- Fixed arm that a motorised prosthetic thumb pulls against in order to flex. Datum: the thumb's pivot axis, a 2.97 mm pin that turns in this part.
- It is held to a flat bracket face, 3 mm to one side of the middle plane, by two 3 mm pins, 6 mm either side of the pivot. Their line is the zero for angles, anticlockwise. From 75 to 127° the bracket face ends 7.9 mm from the pivot.
- Two links, 11.5 mm between centres and 1 mm thick, with 3 mm holes in eyes 5 mm across, pull on it, one at each side. Their other ends ride on a nut that travels parallel to the 26° direction at zero flexion, on a line 15.2 mm from the pivot, on its 116° side. Flexion turns this line clockwise.
- The thumb turns from −15 to 45°, with about 12.5 mm of nut travel and a lever of at least 8 mm throughout.
- The links work in a channel 8.6 mm wide.
- A 2 mm pin for the tip's link sits 4 mm from the pivot at 101°.
- Nut pull 110 N; the links part at 920 N together.
- 150 a year.

Sixty degrees on about 12.5 mm of travel calls for an arm near 11 mm. Placed at 86°, it uses 12.4 mm, with a lever of 14.4 mm at the open end and 9.4 mm at full flexion.

The links hang on two trunnions, 2.95 mm across and 1.2 mm long, one on each face of a 6 mm thick body. That makes 8.4 mm in an 8.6 mm channel. When the links part, each trunnion carries 460 N at 0.6 mm from its root, or about 110 MPa in bending.

Pivot pin and links all turn on this part, so I make it of phosphor bronze, which serves as their bearing without bushes. The outline wraps the holes closely, with 2.3 mm of metal round the pivot and 1.9 mm round the bracket pins.

It is milled from bar. Outline, holes and one trunnion are cut in the first set-up, and the second trunnion after turning the part over.

The model, in build123d:

```python
"""Thumb crank. Pinned to the bracket; the thumb's pivot pin runs in its bore.

The origin is on the pivot's axis, in the middle plane. The line of the bracket pins lies at 64 degrees from x,
so angles here are 64 degrees more than those counted from that line.
"""

import math
from build123d import *

DOWEL = 2
EYE_PLAY = 0.05
PIVOT = 3
THUMB_LEAN = 26
THUMB_CRANK_R, THUMB_CRANK_ANGLE, CRANK_W, CRANK_NOSE_R, BRACKET_PIN, BRACKET_PIN_R = 11, 150, 6, 1.8, 3, 6
TRUNNION_D = 3
TRUNNION_L = 1.2
THUMB_ANCHOR_R = 4
THUMB_ANCHOR_ANGLE = 165
CUT = Mode.SUBTRACT
FAR = 60  # past the outside of any piece of the hand


def polar(r, angle, z=None):
    x, y = r * math.cos(math.radians(angle)), r * math.sin(math.radians(angle))
    return (x, y) if z is None else (x, y, z)


def belt(*circles):
    """An outline wrapped anticlockwise round circles (u, v, radius); a negative radius is a hollow, 0 a corner."""
    normals = []
    for a, b in zip(circles, circles[1:] + circles[:1]):
        way = math.degrees(math.atan2(b[1] - a[1], b[0] - a[0]))
        normals.append(way - math.degrees(math.acos((a[2] - b[2]) / math.dist(a[:2], b[:2]))))
    runs = []
    for (u, v, r), start, end in zip(circles, normals[-1:] + normals[:-1], normals):
        turn = (end - start) % 360 - (360 if r < 0 else 0)
        runs.append([Vector(u, v) + Vector(polar(r, start + turn * k)) for k in ((0, 0.5, 1) if r else (0,))])
    return closed(runs)


def closed(runs):
    edges = []
    for run, following in zip(runs, runs[1:] + runs[:1]):
        if len(run) == 3:
            edges.append(Edge.make_three_point_arc(*run))
        if (following[0] - run[-1]).length > 1e-6:
            edges.append(Edge.make_line(run[-1], following[0]))
    return Face(Wire(edges))


def disc(radius, u=0, v=0):
    return Face(Wire([Edge.make_circle(radius, Plane((u, v, 0)))]))


def prism(outline, axis, start, end):
    """The outline, drawn in (y, z), (x, z) or (x, y), extruded along "x", "y" or "z"."""
    plane, way = {"x": (Plane.YZ, 1), "y": (Plane.XZ, -1), "z": (Plane.XY, 1)}[axis]
    return Solid.extrude(plane.offset(way * start).location * outline, plane.z_dir * way * (end - start))


def pad(outline, axis, start, end, mode=Mode.ADD, at=Location()):
    add(at * prism(outline, axis, start, end), mode=mode)


def pocket(outline, axis, start=-FAR, end=FAR, at=Location()):
    pad(outline, axis, start, end, CUT, at)


THUMB_ANCHOR = polar(THUMB_ANCHOR_R, THUMB_ANCHOR_ANGLE)
CRANK_PINS = [polar(side * BRACKET_PIN_R, 90 - THUMB_LEAN) for side in (-1, 1)]
CRANK_TRUNNION = polar(THUMB_CRANK_R, THUMB_CRANK_ANGLE)


def trunnions(u, v, axis):
    pad(disc((TRUNNION_D - EYE_PLAY) / 2, u, v), axis, -CRANK_W / 2 - TRUNNION_L, CRANK_W / 2 + TRUNNION_L)


with BuildPart() as crank:
    pad(belt((*CRANK_TRUNNION, CRANK_NOSE_R), (*CRANK_PINS[0], BRACKET_PIN + 0.4), (0, 0, BRACKET_PIN + 0.8), (*CRANK_PINS[1], BRACKET_PIN + 0.4)), "z", -CRANK_W / 2, CRANK_W / 2)
    trunnions(*CRANK_TRUNNION, "z")
    pocket(disc(PIVOT / 2), "z")
    pocket(disc(DOWEL / 2, *THUMB_ANCHOR), "z")
    for pin in CRANK_PINS:
        pocket(disc(BRACKET_PIN / 2, *pin), "z")

result = crank.part
```
